The front of a camera drone's nose has a shallow bed between its two camera pockets, and this part fills it as a dark band that must not stand proud. Taking the middle of the bed's upper edge as datum, the bed is 30 mm wide there, widens by 0.73 mm on each side for every millimetre down, and is open at the bottom, where the part may reach 8.2 mm below the datum; the finished front is a plane that leans back 20° toward its lower edge, the bed's floor lies 1.2 mm behind that plane, and its side walls run straight fore and aft. It carries no load, lives outdoors, and 30,000 are needed a year.

This is a visible filler that must drop into its bed without trimming. I mould it in dark polycarbonate.

It is 1.1 mm thick. On a floor 1.2 mm deep, that leaves its face 0.1 mm below the finished front, so a thin bond line does not push it proud. Seen from ahead, the top and sides stand 0.08 mm inside the bed's walls.

The edges run fore and aft like those walls, while front and back lean 20°. The strip therefore goes in straight from the front, and the mould opens in the same direction without slides.

It ends about 7.5 mm below the datum. That lower edge touches nothing, so the gate goes there and its mark cannot spoil the fit.

The model, in FreeCAD:

```python
"""Nose strip. The middle of the bed's upper edge lies at (0, -124, 70.2); the drone's front is toward -y, and z is up."""

import math
import FreeCAD as App
import Part
from FreeCAD import Vector

WALL = 1.2
NOSE_FRONT = -124
STRIP_TOP, STRIP_LEAN, STRIP_HIGH, STRIP_HALF = 70.2, 20, 8.2, (15, 21)


def whole(half):
    """A symmetric outline from its right half."""
    return [*half, *((-p[0], *p[1:]) for p in half[::-1] if p[0])]


def inset(points, by):
    """A closed outline moved inward; outward if by is negative."""
    area = sum(a[0] * b[1] - b[0] * a[1] for a, b in zip(points, [*points[1:], points[0]]))
    moved = []
    for a, p, b in zip([points[-1], *points], points, [*points[1:], points[0]]):
        u = Vector(p[0] - a[0], p[1] - a[1], 0).normalize()
        v = Vector(b[0] - p[0], b[1] - p[1], 0).normalize()
        step = Vector(-u.y - v.y, u.x + v.x, 0) * (math.copysign(1, area) * by / (1 + u.dot(v)))
        moved.append((p[0] + step.x, p[1] + step.y))
    return moved


def strip_outline(grown=0.0, more=0.0):
    """The dark strip between the camera pockets, seen from ahead."""
    top, bottom = STRIP_HALF
    spread = (bottom - top) / STRIP_HIGH
    return inset(whole([(top, STRIP_TOP), (bottom + more * spread, STRIP_TOP - STRIP_HIGH - more)]), -grown)


def strip_point(x, z, depth):
    """The point at x and z that lies depth behind the leaning front."""
    lean = math.radians(STRIP_LEAN)
    return Vector(x, NOSE_FRONT + (STRIP_TOP - z) * math.tan(lean) + depth / math.cos(lean), z)


front = [strip_point(x, z, 0.1) for x, z in strip_outline(-0.08, -0.6)]
face = Part.Face(Part.makePolygon([*front, front[0]]))
strip = face.extrude(Vector(0, (WALL - 0.1) / math.cos(math.radians(STRIP_LEAN)), 0))

result = strip
Part.show(result)
```
